Chassis of a small floor robot. Datum: floor z 0, body centre, front −y; mm.
- Outside Ø180; dome seam z 12, with a Ø178 × 1.7 rebate in the dome.
- Six dome bosses Ø5.5, tips z 24.5, radius 77, at 27°, 90° and 150° each side of front; 2.6 tapping screws.
- Drive unit about y −45: turret Ø36, four screw seats z 13, radius 26.5, at 56° and 112° each side.
- Idlers Ø18 × 12.8 at (±53, 47) on 2 × 22 pins.
- Four AA cells, axes z 11.2, centred y 9; cover 65 × 62 × 1.6, centred y 8.
- Lamp Ø5 front, button Ø6.8 rear, both z 7.8; board 44 × 20 × 1.6, back y 71.6.
- Nine hook pads 23 × 12 × 1.5, undersides z 0.95.
- 100 N from above.
- 50,000 a year; two side movements per mould.

Almost every neighbour fixes to this piece, so one ABS moulding carries all the seats. The lamp and button holes point sideways and use up both side movements. Everything else has to draw straight up or down.

That decides the idler mounts. Each 2 mm pin lies in notches open toward the floor, whose crowns carry the load. The pin is pushed in lengthwise from inside, over two ledges, until two spring fingers shut behind it. None of these is an undercut.

The floor is 1.6 mm thick and stands 2 mm off the ground, with ribs 3 mm high to keep it flat. The outer band is 2.1 mm thick and ends in a lip 0.9 mm thick and 1.5 mm high, which enters the dome's rebate with 0.2 mm of play. The turret well opens to 40 mm, 2 mm clear all round. The hook pads sit in recesses 0.45 mm deep, which set their height. The dome's screws go up through wells whose upper ends socket its bosses.

CAD program (build123d, mm):

```python
"""Base."""

import functools
from math import cos, radians, sin, tan
from build123d import *

WALL = 1.6
RIB = 1.0
DRAFT = 1.0
FINE_DRAFT = 0.6  # ribs, bosses and bores
LEAD_IN = 0.3
PLAY = 0.2  # between moulded faces that run or slip together
FINE_PLAY = 0.1  # of the idlers' pins in their notches and over their ledges
STACK = 0.3  # where the sizes of several pieces add up
ROOT_R = 0.4  # fillet at the foot of bosses
BODY_R = 90
UNDER = 2  # underside of the base above the floor
FLOOR = UNDER + WALL
SEAM = 12
RIM = 2.1  # wall of the black band
RIM_DRAFT = 1.5
RIM_ROUND = 3
LIP, LIP_H = 0.9, 1.5  # lap joint between base and dome
DOME_SCREW_R, DOME_SCREW_ANGLES = 77, (27, 90, 150)  # underneath, to each side of the front
DOME_BOSS_Z = 24.5
FLOOR_RIB_Z = FLOOR + 3
FLOOR_RIB_ANGLES = (62, 90, 112, 150)
FORK_X, FORK_YS, FORK_TOP = 39, (-32, 8), 11  # forks for the lamp lead
PILOT, SCREW_CLEAR, BOSS_D = 2.1, 2.9, 5.5
WELL_D, WELL_OUT, NEST = 5.6, 8.4, 1.5
HEAD_SEAT = UNDER + 2.4  # heads in the underside lie just inside it
SHEET_T = 1
PATCH, PATCH_T, SHEET_SQUEEZE = (23, 12), 1.5, 0.2
SETTLE = 0.15  # in use the body stands so much lower: the wheels take up their play, and the nylon gearbox swells
PATCH_Z = SHEET_T - SHEET_SQUEEZE + SETTLE
PATCH_R, PATCH_ANGLE = 75, 39  # the three at the front
PATCH_SIDE, PATCH_REAR = (61.5, 19), (26, 64.5)
IDLER_X, IDLER_Y = 53, 47
IDLER_D = 18
IDLER_WELL = (13.5, 23)
IDLER_PIN_L, PIN_SLOT = 22, 2.6  # the pin is pushed in lengthwise from inside the base
FINGER, FINGER_Y, FINGER_FLARE = (2, 1.1), 1.35, 15  # two spring fingers part by 0.4 each and shut behind it
TURRET_Y = -45
TURRET_OPENING = 40
CAP_TOP = 22.6
TURRET_GAP = 1.1  # over the cap: free in running, but a knock tips its rim against the gearbox before the drive shaft yields
SHAFT_D = 2
MODULE = 0.5
COMPOUND_CROWN_TEETH, COMPOUND_TEETH = 32, 10
SPUR_TEETH = 50
GEAR_CENTRES = MODULE * (COMPOUND_TEETH + SPUR_TEETH) / 2
MOTOR_L = 25
MOTOR_SHAFT_L = 9
MOTOR_PINION_Y = GEAR_CENTRES + MODULE * COMPOUND_CROWN_TEETH / 2 - 1  # this and the next are measured from the turret's axis
MOTOR_Y = MOTOR_PINION_Y + MOTOR_SHAFT_L
CASE_Z = CAP_TOP + TURRET_GAP
CASE_R = 15.5
CASE_END = MOTOR_Y + MOTOR_L + PLAY + WALL
FOOT_R, FOOT_ANGLES, FOOT_Z = 26.5, (56, 112), 13
CELL_L = 50.3
CELL_PITCH = 14.8
CELL_Z = 11.2
CRADLE_D = 14.6
CONTACT_T, CONTACT_W, CONTACT_H = 0.4, 11.6, 10
DIMPLE_H = 0.8
TAB_W = 3
TAB_SLOT = 1.1
SPRING_FITTED = 4.7
BAY_Y, CRADLE_STEP = 9, 14
BAY_W = 4 * CELL_PITCH + 2 * PLAY
BAY_L = 2 * CONTACT_T + DIMPLE_H + CELL_L + SPRING_FITTED
BAY_ROOF = CELL_Z + CRADLE_D / 2 + 0.4
GROOVE_W, GROOVE_LIP, GROOVE_WALL = 0.6, 1.2, 1.2  # the lips keep a reversed cell off the plus contact
DOOR, DOOR_Y, DOOR_R = (65, 62), 8, 2.5
DOOR_FRONT, DOOR_REAR = DOOR_Y - DOOR[1] / 2, DOOR_Y + DOOR[1] / 2
DOOR_TAB_X = 23
DOOR_TAB_W = 7
DOOR_SCREW = (15, 42)
DOOR_BOSS_GAP = 5.6  # the bay's wall is open where the pocket for the door's boss meets it
INSERT_D = 3.5
INSERT_HOLE_L = 5.5
INSERT_Z = HEAD_SEAT + WALL
LATCH_X = -14
LATCH_RECESS = (9.5, 13)
LEDGE_Y, LEDGE_Z = DOOR_REAR + 5.6, 6.2  # what the latch catches on
LAMP_Z, LAMP_D, LAMP_PROUD = 7.8, 5, 1.2
LAMP_L = 8.6
LAMP_FLANGE_T = 1
LAMP_Y = -BODY_R - LAMP_PROUD + LAMP_L
BUTTON_Z, BUTTON_D, BUTTON_L = LAMP_Z, 6.8, 7.2  # at the rear
BUTTON_HOLE = BUTTON_D + 2 * STACK
BUTTON_SOCKET = 1.6
SWITCH_W = 8.5
SWITCH_H = 8.2
SWITCH_OUT = 12.5
SWITCH_LOCK = 1.5
BUTTON_PROUD = SWITCH_LOCK - PLAY  # switched on, it lies inside the band, where no wall or chair leg can press it
BOARD_W = 44
BOARD_T = 1.6
BOARD_Y = BODY_R + BUTTON_PROUD - BUTTON_L + BUTTON_SOCKET - SWITCH_OUT - BOARD_T  # its back
BOARD_POST_Z = 17
WIRE_D = 1  # 26 AWG


def lean(height, draft=FINE_DRAFT):
    return abs(height) * tan(radians(draft))


def both_sides(radius, angles, y=0):
    """Spots at these angles to each side of the front."""
    return [(side * radius * sin(radians(a)), y - radius * cos(radians(a))) for a in angles for side in (-1, 1)]


DOME_SCREWS = both_sides(DOME_SCREW_R, DOME_SCREW_ANGLES)
BASE_FEET = both_sides(FOOT_R, FOOT_ANGLES, TURRET_Y)
IDLERS = [(side * IDLER_X, IDLER_Y) for side in (-1, 1)]
LANES = [(k - 1.5) * CELL_PITCH for k in range(4)]
BAY_FRONT, BAY_REAR = BAY_Y - BAY_L / 2, BAY_Y + BAY_L / 2
TAB_SLOTS = [*[(side * CELL_PITCH, BAY_FRONT + TAB_SLOT / 2) for side in (-1, 1)], *[(x, BAY_REAR - TAB_SLOT / 2) for x in (LANES[0], 0, LANES[3])]]
CRADLES = [(0, BAY_Y + side * CRADLE_STEP) for side in (-1, 1)]
PATCHES = [
    *[Rot(0, 0, a) * Pos(0, -PATCH_R) for a in (-PATCH_ANGLE, 0, PATCH_ANGLE)],
    *[Pos(side * PATCH_SIDE[0], end * PATCH_SIDE[1]) for side in (-1, 1) for end in (-1, 1)],
    *[Pos(side * PATCH_REAR[0], PATCH_REAR[1]) * Rot(0, 0, 90) for side in (-1, 1)],
]
CENTRE = [(0, 0)]
CUT = Mode.SUBTRACT


def taper(sketch, z0, z1, draft=0, mode=Mode.ADD):
    """Extrudes a plan from z0 to z1; it narrows on the way by the draft."""
    faces = [Pos(0, 0, z0) * f for f in sketch.faces()]
    extrude([f if f.normal_at().Z * (z1 - z0) > 0 else -f for f in faces], abs(z1 - z0), taper=draft, mode=mode)


def pads(spots, width, length, z0, z1, draft=0, radius=0, mode=Mode.ADD):
    """Rectangular pads or pockets, of that size at z0."""
    with BuildSketch() as plan:
        with Locations(*spots):
            if radius:
                RectangleRounded(width, length, radius)
            else:
                Rectangle(width, length)
    taper(plan.sketch, z0, z1, draft, mode)


def turned(spots, profile, mode=Mode.ADD):
    """Round features, from their (radius, z) outline; a third number rounds that corner."""
    with BuildSketch(Plane.XZ) as half:
        Polygon(*[corner[:2] for corner in profile], align=None)
        for r, z, radius in (corner for corner in profile if len(corner) > 2):
            fillet(half.vertices().sort_by_distance((r, z))[0], radius)
    solid = revolve(half.sketch, Axis.Z, mode=Mode.PRIVATE)
    with Locations(*spots):
        add(solid, mode=mode)


def posts(spots, diameter, root, tip, draft=FINE_DRAFT, mode=Mode.ADD):
    """Drafted round posts, of that diameter at the tip."""
    turned(spots, [(0, root), (diameter / 2 + lean(tip - root, draft), root), (diameter / 2, tip), (0, tip)], mode)


def filleted_posts(spots, diameter, root, tip, draft=FINE_DRAFT):
    """Posts that stand on a floor with a fillet; the tip has a lead-in."""
    way, r = (1 if tip > root else -1), diameter / 2
    foot = r + lean(tip - root, draft)
    skirt = foot + ROOT_R + 0.02
    turned(spots, [(0, root - way * PLAY), (skirt, root - way * PLAY), (skirt, root), (foot, root, ROOT_R), (r, tip - way * LEAD_IN), (r - LEAD_IN, tip), (0, tip)])


def bores(spots, diameter, mouth, end, draft=0, through=False):
    """Cored holes with a lead-in at the mouth, and at the far end of a through hole."""
    r, lead = diameter / 2, LEAD_IN if end > mouth else -LEAD_IN
    far = [(r, end - lead), (r + LEAD_IN, end)] if through else [(r - lean(end - mouth, draft), end)]
    turned(spots, [(0, mouth), (r + LEAD_IN, mouth), (r, mouth + lead), *far, (0, end)], CUT)


def across(profile, x, width, mode=Mode.ADD):
    """A (y, z) outline drawn across a width about x."""
    with BuildSketch(Plane.YZ.offset(x)) as side:
        Polygon(*profile, align=None)
    extrude(side.sketch, width / 2, both=True, mode=mode)


def ribs(lines, z0, z1):
    with BuildSketch() as plan:
        for a, b in lines:
            run = Vector(*b) - Vector(*a)
            with Locations(Plane(Vector(*a) + run / 2, x_dir=run, z_dir=(0, 0, 1)).location):
                Rectangle(run.length, RIB + 2 * lean(z1 - z0))
    taper(plan.sketch, z0, z1, FINE_DRAFT)


def screw_bosses(spots, root, face, depth):
    """Bosses with the pilot hole of a 2.6 tapping screw."""
    way = 1 if face > root else -1
    filleted_posts(spots, BOSS_D, root, face)
    bores(spots, PILOT, face, face - way * depth, FINE_DRAFT)


def screw_wells(spots, mouth, seat, nest=NEST, play=PLAY):
    """Wells for screw heads; beyond the seat, a socket takes the other piece's boss."""
    way = 1 if seat > mouth else -1
    face, top = seat + way * WALL, seat + way * (WALL + nest)
    r = WELL_D / 2
    posts(spots, WELL_OUT, mouth, top, DRAFT)
    turned(spots, [(0, mouth), (r + lean(seat - mouth, DRAFT), mouth), (r, seat), (SCREW_CLEAR / 2, seat), (SCREW_CLEAR / 2, face), (0, face)], CUT)
    if nest:
        bores(spots, BOSS_D + play, top, face)


def idler_hood(grow):
    """The room round an idler, or that room with a wall on it."""
    width, length = IDLER_WELL
    with BuildPart() as hood:
        pads(CENTRE, width + 2 * grow, length + 2 * grow, UNDER, IDLER_D + 1.5 + grow, DRAFT)
        fillet(hood.edges().group_by(Axis.Z)[-1].filter_by(Axis.X), IDLER_D / 2 + grow)
    return hood.part


def bay_room():
    """The room for the cells: cradles under its roof, and T-ribs that make the contacts' grooves."""
    grow = 2 * lean(BAY_ROOF - FLOOR)
    stem = CELL_PITCH - CONTACT_W - 2 * PLAY
    with BuildPart() as cradles:
        pads(CRADLES, BAY_W + 2, RIB + 0.2, BAY_ROOF, CELL_Z + 3, FINE_DRAFT)
        with Locations(*[(x, BAY_Y, CELL_Z) for x in LANES]):
            Cylinder(CRADLE_D / 2, BAY_L, rotation=(90, 0, 0), mode=CUT)
    with BuildPart() as room:
        pads([(0, BAY_Y)], BAY_W + grow, BAY_L + grow, FLOOR, BAY_ROOF, FINE_DRAFT)
        add(cradles.part, mode=CUT)
        for wall, inward, steps in ((BAY_FRONT, 1, (-2, 0, 2)), (BAY_REAR, -1, (-2, -1, 1, 2))):
            stems = [(k * CELL_PITCH, wall) for k in steps]
            pads(stems, stem, 2 * GROOVE_W + 1, BAY_ROOF, FLOOR, FINE_DRAFT, mode=CUT)
            pads(stems, stem + 2 * GROOVE_LIP, 2 * GROOVE_W + 1, BAY_ROOF, CELL_Z + CONTACT_H / 2, FINE_DRAFT, mode=CUT)  # stops
            pads([(x, y + inward * (GROOVE_W + GROOVE_WALL / 2)) for x, y in stems], stem + 2 * GROOVE_LIP, GROOVE_WALL, BAY_ROOF, FLOOR, FINE_DRAFT, mode=CUT)
    return room.part


def pin_seats():
    """Notches in an idler well's walls, open below and without undercut; their crowns carry the weight"""
    r = (SHAFT_D + FINE_PLAY) / 2
    middle = (IDLER_D + SHAFT_D) / 2 - r
    with BuildPart() as seats:
        across([(-PIN_SLOT / 2, UNDER), (PIN_SLOT / 2, UNDER), (r, middle), (-r, middle)], 0, IDLER_PIN_L)
        with Locations((0, 0, middle)):
            Cylinder(r, IDLER_PIN_L, rotation=(0, 90, 0))
        add(idler_hood(WALL), mode=Mode.INTERSECT)
    return seats.part


def pin_keepers():
    """Beside an idler's hood: a ledge under each end of its pin, a stop at the outer end (+x) and the fingers at the inner one"""
    wall, end, top = IDLER_WELL[0] / 2 + WALL, IDLER_PIN_L / 2 + PLAY, IDLER_D / 2 + WALL
    ledge_z = (IDLER_D - SHAFT_D) / 2 - FINE_PLAY
    with BuildPart() as keepers:
        pads([(side * (wall + 0.8), 0) for side in (-1, 1)], 2, RIB + PLAY, FLOOR, ledge_z, FINE_DRAFT)
        chamfer(keepers.edges().group_by(Axis.Z)[-1].filter_by(Axis.Y), LEAD_IN)
        pads([(end + WALL / 2, 0)], WALL, 2 * PIN_SLOT, FLOOR, top, FINE_DRAFT)
        pads([Pos(-end - FINGER[0] / 2, side * FINGER_Y) * Rot(0, 0, -side * FINGER_FLARE) for side in (-1, 1)], *FINGER, FLOOR, top, FINE_DRAFT)
    return keepers.part


@functools.cache
def base_pockets():
    """Pockets open toward the floor: bay, door rebate, latch recess, turret well and idler wells."""
    seats = pin_seats()
    with BuildPart() as pockets:
        add(bay_room())
        pads([(0, DOOR_Y)], DOOR[0] + 2 * PLAY, DOOR[1] + 2 * PLAY, UNDER, FLOOR, radius=DOOR_R + PLAY)
        pads([(side * DOOR_TAB_X, DOOR_FRONT - PLAY + 2.5) for side in (-1, 1)], DOOR_TAB_W + 1, 5, FLOOR, LEDGE_Z)
        posts([DOOR_SCREW], WELL_OUT + 3 * PLAY, UNDER, HEAD_SEAT + WALL, DRAFT)
        pads([(DOOR_SCREW[0], (BAY_REAR + DOOR_SCREW[1]) / 2)], DOOR_BOSS_GAP, DOOR_SCREW[1] - BAY_REAR, FLOOR, HEAD_SEAT + WALL, FINE_DRAFT)
        pads([(LATCH_X, DOOR_REAR + LATCH_RECESS[1] / 2)], *LATCH_RECESS, UNDER, LEDGE_Z - WALL)
        posts([(0, TURRET_Y)], TURRET_OPENING - 2 * lean(CASE_Z - UNDER), UNDER, CASE_Z)
        with Locations(*IDLERS):
            add(idler_hood(0))
            add(seats)
    return pockets.part


def rim_holes(reach=3):
    """The lamp's seat (T-1 3/4) and the button's hole."""
    with BuildPart() as holes:
        with BuildSketch(Plane.XZ.offset(-LAMP_Y + LAMP_FLANGE_T)):
            with Locations((0, LAMP_Z)):
                Circle((LAMP_D + PLAY) / 2)
        extrude(amount=LAMP_L + reach)
        with BuildSketch(Plane.XZ.offset(-BODY_R - reach)):
            with Locations((0, BUTTON_Z)):
                Circle(BUTTON_HOLE / 2)
        extrude(amount=reach + 2 * RIM)
    return holes.part


inside, lip = BODY_R - RIM, BODY_R - RIM + LIP
foot = lean(SEAM - UNDER, RIM_DRAFT)
bay_out = 2 * (WALL + lean(BAY_ROOF - FLOOR))
keepers = pin_keepers()
with BuildPart() as base:
    with BuildSketch(Plane.XZ) as pan:
        Polygon((0, UNDER), (BODY_R - foot, UNDER), (BODY_R, SEAM), (lip, SEAM), (lip, SEAM + LIP_H - LEAD_IN), (lip - LEAD_IN, SEAM + LIP_H),
                (inside, SEAM + LIP_H), (inside - foot, FLOOR), (0, FLOOR), align=None)
        fillet(pan.vertices().sort_by_distance((BODY_R, UNDER))[0], RIM_ROUND)
        fillet(pan.vertices().sort_by_distance((inside, FLOOR))[0], RIM_ROUND - RIM)
    revolve(axis=Axis.Z)

    # Ribs that keep the floor flat
    ribs(zip(both_sides(20, FLOOR_RIB_ANGLES), both_sides(inside + 0.5, FLOOR_RIB_ANGLES)), FLOOR, FLOOR_RIB_Z)
    ribs(zip(both_sides(10, FOOT_ANGLES, TURRET_Y), DOME_SCREWS[:2] + BASE_FEET[2:]), FLOOR, FLOOR_RIB_Z)

    # Walls round the bay, the turret and the idlers
    pads([(0, DOOR_Y)], DOOR[0] + 2 * (PLAY + WALL), DOOR[1] + 2 * (PLAY + WALL), FLOOR, FLOOR + WALL, radius=DOOR_R + WALL)
    pads([(0, BAY_Y)], BAY_W + bay_out, BAY_L + bay_out, FLOOR, BAY_ROOF + WALL, FINE_DRAFT, radius=1.5)
    pads([(0, TURRET_Y + CASE_END - 5)], 2 * CASE_R - 4, RIB + 0.2, BAY_ROOF + WALL, CASE_Z)  # rest for the motor's end of the gearbox
    pads([(LATCH_X, DOOR_REAR + LATCH_RECESS[1] / 2)], LATCH_RECESS[0] + 2 * WALL, LATCH_RECESS[1] + 2 * WALL, FLOOR, LEDGE_Z)
    posts([DOOR_SCREW], WELL_OUT + 3 * PLAY + 2 * WALL, FLOOR, HEAD_SEAT + 2 * WALL, DRAFT)
    posts([DOOR_SCREW], 2 * INSERT_D, INSERT_Z, INSERT_Z + INSERT_HOLE_L + WALL)
    posts([(0, TURRET_Y)], TURRET_OPENING + 2 * (WALL - lean(CASE_Z - UNDER)), FLOOR, CASE_Z - PLAY)
    with Locations(*[Pos(x, y) * Rot(0, 0, 0 if x > 0 else 180) for x, y in IDLERS]):
        add(idler_hood(WALL))
        add(keepers)

    # Seats of the drive unit, the board, the lamp and its lead
    screw_bosses(BASE_FEET, FLOOR, FOOT_Z, FOOT_Z - FLOOR)
    slot = [(0, BOARD_Y + BOARD_T / 2)]
    pads([(side * BOARD_W / 2, BOARD_Y + BOARD_T / 2) for side in (-1, 1)], 4, 5.4, FLOOR, BOARD_POST_Z, FINE_DRAFT)
    flare = STACK + 2 * lean(BOARD_POST_Z - FLOOR)
    pads(slot, BOARD_W + flare, BOARD_T + flare, BOARD_POST_Z, FLOOR, FINE_DRAFT, mode=CUT)
    pads(slot, BOARD_W + flare + 2 * LEAD_IN, BOARD_T + flare + 2 * LEAD_IN, BOARD_POST_Z, BOARD_POST_Z - 1, 25, mode=CUT)
    pads([(0, BOARD_Y + BOARD_T + SWITCH_H / 2 + PLAY)], SWITCH_W + 1, SWITCH_H + 2 * PLAY, FLOOR, FLOOR - 0.3, mode=CUT)
    with BuildSketch(Plane.XZ.offset(-LAMP_Y + LAMP_FLANGE_T)) as sleeve:
        with Locations((0, FLOOR)):
            Trapezoid(LAMP_D + 3, SEAM - 0.4 - FLOOR, 90 - DRAFT, align=(Align.CENTER, Align.MIN))
        fillet(sleeve.vertices().group_by(Axis.Y)[-1], 3.5)
    extrude(amount=inside + 0.5 + LAMP_Y - LAMP_FLANGE_T)
    pads([(FORK_X + side * (WIRE_D + 1.2), y) for side in (-1, 1) for y in FORK_YS], 2, 3, FLOOR, FORK_TOP, FINE_DRAFT)

    # Openings
    screw_wells(DOME_SCREWS, UNDER, DOME_BOSS_Z - WALL, play=2 * PLAY)
    add(base_pockets(), mode=CUT)
    add(rim_holes(), mode=CUT)
    bores([DOOR_SCREW], INSERT_D, INSERT_Z, INSERT_Z + INSERT_HOLE_L)
    pads([(side * DOOR_TAB_X, DOOR_FRONT - 1.5) for side in (-1, 1)], DOOR_TAB_W + 1, 4, FLOOR, LEDGE_Z, mode=CUT)
    pads([(LATCH_X, (DOOR_REAR + PLAY + LEDGE_Y) / 2)], LATCH_RECESS[0] - PLAY, LEDGE_Y - DOOR_REAR - PLAY, UNDER, LEDGE_Z, mode=CUT)
    pads(TAB_SLOTS, TAB_W + 2 * STACK, TAB_SLOT, BAY_ROOF, BAY_ROOF + WALL, mode=CUT)
    pads(TAB_SLOTS, TAB_W + 2 * (STACK + CONTACT_T), TAB_SLOT + 2 * CONTACT_T, BAY_ROOF + WALL, BAY_ROOF + WALL - CONTACT_T, 45, mode=CUT)  # room for the folds
    pads(PATCHES, PATCH[0] + 0.6, PATCH[1] + 0.6, UNDER, PATCH_Z + PATCH_T, radius=1, mode=CUT)

result = base.part
```
